Fourteen alumina tie rods squeeze the plates and spacers of a plasma wafer boat into one stack. A nut is needed for both ends of every rod, 28,000 a year.

- Thread: M6 × 1. The rod stands 14.85 mm out of the outer plate and is threaded over all of that length.
- Seat: a flat graphite plate with a 6.3 mm hole, centred as little as 6 mm from the plate's edge.
- Load: tightened to 0.3 N·m, which pulls about 0.3 / (0.2 × 0.006) = 250 N.
- Service: undone and refitted with hand tools for every wash.
- Room: 30 mm outward from the plate.
- Environment: 20 to 600 °C at 2 mbar in silane, ammonia and plasma; washing in 25% hydrofluoric acid. No metal, glue or grease.
- Supply: our shop machines graphite. Threaded ceramic has to be bought.

Graphite suits the heat and the acid, and the shop can thread it itself. The nut is turned, drilled, tapped and parted off from rod, then two flats are milled.

Graphite threads are weak, so the nut is 11 mm long, nearly two thread diameters. If the thread resists shear over only half its length, the stress is 250 / (π × 6 × 11 / 2) = 2.4 MPa. The rod still stands 3.85 mm out of the nut.

The foot is 13 mm across with a 0.5 mm chamfer. Its 12 mm bearing face therefore just reaches the plate's edge, 6 mm from the hole's centre. The pressure is 250 / (π/4 × (12² − 6.3²)) = 3.1 MPa.

The flats are 11 mm apart and take up the outer 6 mm, where a spanner slides on from outside. They leave 2.5 mm of graphite beside the thread. The inner 5 mm stays round, so the bearing face is whole.

Nothing locks the nut except friction, so its torque needs checking after the first heats.

The part in FreeCAD (millimetres):

```python
"""Tie nut."""

import FreeCAD as App
import Part
from FreeCAD import Vector

M6, M8 = (6, 1), (8, 1.25)
TIE_NUT_D, BAR_NUT_D, NUT_L, NUT_EDGE = 13, 16, 11, 0.5
ACROSS_FLATS, FLATS_FROM = {M6: 11, M8: 14}, 5  # spanner sizes
CAP_NUT_L = 19


def with_flats(blank, thread):
    part = blank
    half = ACROSS_FLATS[thread] / 2
    for y in (half, -half - BAR_NUT_D):
        corner = Vector(-BAR_NUT_D, y, FLATS_FROM)
        part = part.cut(Part.makeBox(2 * BAR_NUT_D, BAR_NUT_D, CAP_NUT_L, corner))
    return part


thread = M6
diameter = TIE_NUT_D

part = Part.makeCylinder(diameter / 2, NUT_L)
part = part.makeChamfer(NUT_EDGE, [e for e in part.Edges if isinstance(e.Curve, Part.Circle)])
part = part.cut(Part.makeCylinder(thread[0] / 2, NUT_L + 2, Vector(0, 0, -1)))

result = with_flats(part, thread)
Part.show(result)
```
